- Two of these sit on a levitated steel shaft, one on each side of a magnetic bearing's laminated journal.
- Datum: the shoulder under the shaft's head, z = 0, heights counted downward. The journal, 49 mm across, fills 19 to 44 mm.
- A motor magnet of the same diameter begins at 63 mm. Its field must not leak into the journal.
- Shaft seat: 36.45 mm. The fit must stay 0.02 to 0.05 mm tight.
- Eddy-current probes with 6 mm tips read the upper sleeve's surface at 5 mm. Their tips stand 25 mm from the axis.
- Turns at 21,000 rpm, up to 120 °C.
- All rings are ground together on the shaft.
- 600 a year.

The sleeve has to be non-magnetic, conduct enough for the probes and stay tight when hot. Stainless 304 expands more than the shaft: over 100 K it would lose 0.018 mm of a grip that may be only 0.02 mm. Titanium grade 5 expands less than steel, so its grip grows.

It is a plain turned ring with a 36.4 mm bore, 49 mm outside and 19 mm long. The outside matches the journal, so one grinding pass trues the whole row and leaves the probes a 0.5 mm gap. Edges have 0.5 mm chamfers.

The tightest fit stretches the bore by 0.05 / 36.4, at most 157 MPa when cold and at rest. Heating to 150 °C opens it by only 0.04 mm, so the shaft is also cooled in liquid nitrogen for assembly.

CAD program (CadQuery, mm):

```python
"""Shaft sleeve."""

import cadquery as cq

EDGE = 0.5
JOURNAL_D = 49
SLEEVE_H = 19
UPPER_SEAT = 36.4

result = (
    cq.Workplane("XY")
    .circle(JOURNAL_D / 2)
    .circle(UPPER_SEAT / 2)
    .extrude(SLEEVE_H)
    .faces("<Z or >Z")
    .edges()
    .chamfer(EDGE)
)
```
